Four of these carry the floating shell of a robotic mower, so we need 120,000 a year. Each stands on the chassis lid, holds a ball stud of the shell, lets it sway when the mower hits something, and brings it back.

Heights are from the lid's seat. The ball is 8 mm across with its centre at 20 mm. Above it is a 5 mm neck, then a collar whose underside is at 27 mm. On the seat stand two round pegs, 5.6 mm across and 2.1 mm high, 14 mm either side of the centre. Each takes a small screw with a 9 mm washer that bears on the peg.

The ball moves up to 8 mm sideways. The shell weighs 1.4 kg in all. For service it must pull off and snap on by hand, yet the post must hold 30 N upward when the mower is lifted by its shell, also in rain. Sun, frost and wet grass are normal.

The post has to bend by 8 mm within a height of 20, come back each time and live outdoors. That asks for EPDM rubber, pressed in one piece.

The column is 15 mm across but hollow, with a wall of about 1.7 mm, so it sways easily and still carries its 3.4 N share of the shell. The cavity ends 2 mm below the ball's socket.

The socket is a full 8 mm sphere under a 5.4 mm throat. The neck passes freely and the ball has to stretch the rubber to get out. I expect about 36 N when wet, to be tested. A funnel at the top, 8.8 mm wide, finds the ball. The head ends at 26 mm, 1 mm under the collar.

The foot is 2.5 mm thick, with holes that fit the pegs. The washers stop on the pegs at 2.1 mm, so each screw squeezes the rubber by 0.4 mm and no more, however hard it is driven.

CAD program (build123d, mm):

```python
"""Shell post. A hollow rubber column that sways; its head snaps over the shell's ball stud."""

import math
from build123d import *

POST_H, POST_D, POST_WALL, POST_THROAT, POST_FOOT, POST_EARS = 26, 15, 1.7, 5.4, 2.5, 14  # 60 Shore A
POST_PEG = 5.6
BALL_D = 8
BALL_Z = 20


def slope(degrees):
    return math.tan(math.radians(degrees))


def cone(d, z0, z1, draft=1.0, at=(0, 0)):
    """A round of diameter d at z0, which narrows toward z1."""
    plane = Plane((*at, z0), x_dir=(1, 0, 0), z_dir=(0, 0, z1 - z0))
    if not draft:
        return Solid.make_cylinder(d / 2, abs(z1 - z0), plane)
    return Solid.make_cone(d / 2, d / 2 - abs(z1 - z0) * slope(draft), abs(z1 - z0), plane)


def section(points):
    """A sketch (radius, height) to revolve about Z."""
    return Face(Wire.make_polygon([(r, 0, z) for r, z in points]))


class Round(BasePartObject):
    """A boss or hole of diameter d at z0, which narrows toward z1 by the draft."""

    def __init__(self, d, z0, z1, draft=1.0, mode=Mode.ADD):
        super().__init__(cone(d, z0, z1, draft), mode=mode)


r, ball, throat = POST_D / 2, BALL_D / 2, POST_THROAT / 2
with BuildPart() as post:
    with BuildSketch():
        SlotCenterToCenter(2 * POST_EARS, 12)
        Circle(r + 2.5)
    extrude(amount=POST_FOOT)
    revolve(section([(0, POST_FOOT), (r + 0.3, POST_FOOT), (r, BALL_Z), (r - 0.2, POST_H), (0, POST_H)]), Axis.Z)
    with Locations((0, 0, BALL_Z)):
        Sphere(ball, mode=Mode.SUBTRACT)
    revolve(section([(0, BALL_Z), (throat, BALL_Z), (throat, POST_H - 2.4), (ball + 0.4, POST_H), (0, POST_H)]), Axis.Z, mode=Mode.SUBTRACT)
    Round(POST_D + 0.6 - 2 * POST_WALL, 0, BALL_Z - ball - 2, 1, Mode.SUBTRACT)
    with Locations((POST_EARS, 0), (-POST_EARS, 0)):
        Round(POST_PEG, 0, POST_FOOT, 0, Mode.SUBTRACT)

result = post.part
```
